This louver steers a cooler's air up and down, in a bank that tilts together by 30 degrees each way. Datum: its pivot axis, at mid-length; x runs along it.

- End bearings: 3 mm plates with inner faces at x = ±216 mm, with notches 5.3 mm wide.
- Middle bearing: a plate from x = 10.8 to 13.3 mm with the same notch, which comes from the front and ends 1.7 mm behind the axis.
- Link: an acetal bar 3 mm thick and 12 mm wide, centred on x = 0, with a 5.3 mm hole 18 mm behind the axis. It must slip on from the -x side. Neighbouring louvers keep it from coming off.

There is 20 mm of room in front of the axis and 31 mm behind. The next louvers pivot 41.5 mm above and below. The air pushes with up to 0.4 N. It is damp there, and buyers see the front edge. Two per cooler, 60,000 a year.

The blade is 42 mm wide, 18 in front of the axis and 24 behind, and 3 mm thick with rounded edges. White ABS suits a visible part, and injection moulding makes blade and pins in one shot.

It is 430.4 mm long, which leaves 0.8 mm at each end. The 5 mm end pins run 1.5 mm past their plates.

Carried at its ends only, the blade would sag about 3 mm under its own weight. On the 18 mm crank that is more than 9 degrees of error in the bank. So a 6 mm slot from the front edge exposes a third 5 mm pin for the middle bearing.

For the link, a cut-out 11 mm wide opens the rear edge. The crank pin stands 6 mm out of one side of it and leaves 5 mm free beyond its tip, enough for the 3 mm link to slip on. The link then runs 0.3 mm from the blade.

The part in CadQuery (millimetres):

```python
"""Second louver."""

from math import sqrt
import cadquery as cq

PLAY = 0.3
OPENING_R = 227
GRILLE_SPINE = 12
BLADE_FRONT, BLADE_REAR, BLADE_T, PIN, CRANK, LUG_W, LUG_T = 18, 24, 3, 5, 18, 14, 3
LOUVER_PITCH = 41.5
END_PLAY = 0.8
TILT_SEATS = [(round(sqrt((OPENING_R + 2) ** 2 - (k * LOUVER_PITCH - LUG_W / 2) ** 2)), k * LOUVER_PITCH) for k in range(1, 6)]  # half length, height
TILT_SIDES = (1, -1, 1, -1, 1)  # the way that each level louver's crank pin points; its middle bearing lies on the other side
MIDDLE_SLOT = 6
LINK_T = 3


def louver(half, side):
    """A blade on two end pins. Its crank pin points to one side; blades of both sides together trap their link."""
    blade = (
        cq.Workplane("YZ")
        .center((BLADE_FRONT - BLADE_REAR) / 2, 0)
        .slot2D(BLADE_FRONT + BLADE_REAR, BLADE_T)
        .extrude(half - END_PLAY, both=True)
    )
    pin = cq.Workplane("YZ").circle(PIN / 2).extrude(3 * LUG_T / 2, both=True)
    blade = blade.union(pin.translate((-half, 0, 0))).union(pin.translate((half, 0, 0)))

    crank = cq.Workplane("YZ", origin=(-side * (LINK_T / 2 + PLAY), -CRANK, 0))
    gap = crank.rect(CRANK, 2 * BLADE_T).extrude(side * (2 * LINK_T + 5))
    post = crank.workplane(offset=-side * 4).circle(PIN / 2).extrude(side * (4 + LINK_T + 3))
    return blade.cut(gap).union(post)


k = 1

middle = -TILT_SIDES[k] * GRILLE_SPINE
slot = (
    cq.Workplane("XY", origin=(middle, -PIN, 0))
    .box(MIDDLE_SLOT, BLADE_FRONT + 2 * PIN, 2 * BLADE_T, centered=(True, False, True))
)
bearing = (
    cq.Workplane("YZ", origin=(middle, 0, 0))
    .circle(PIN / 2)
    .extrude((MIDDLE_SLOT + BLADE_T) / 2, both=True)
)

result = louver(TILT_SEATS[k][0], TILT_SIDES[k]).cut(slot).union(bearing)
```
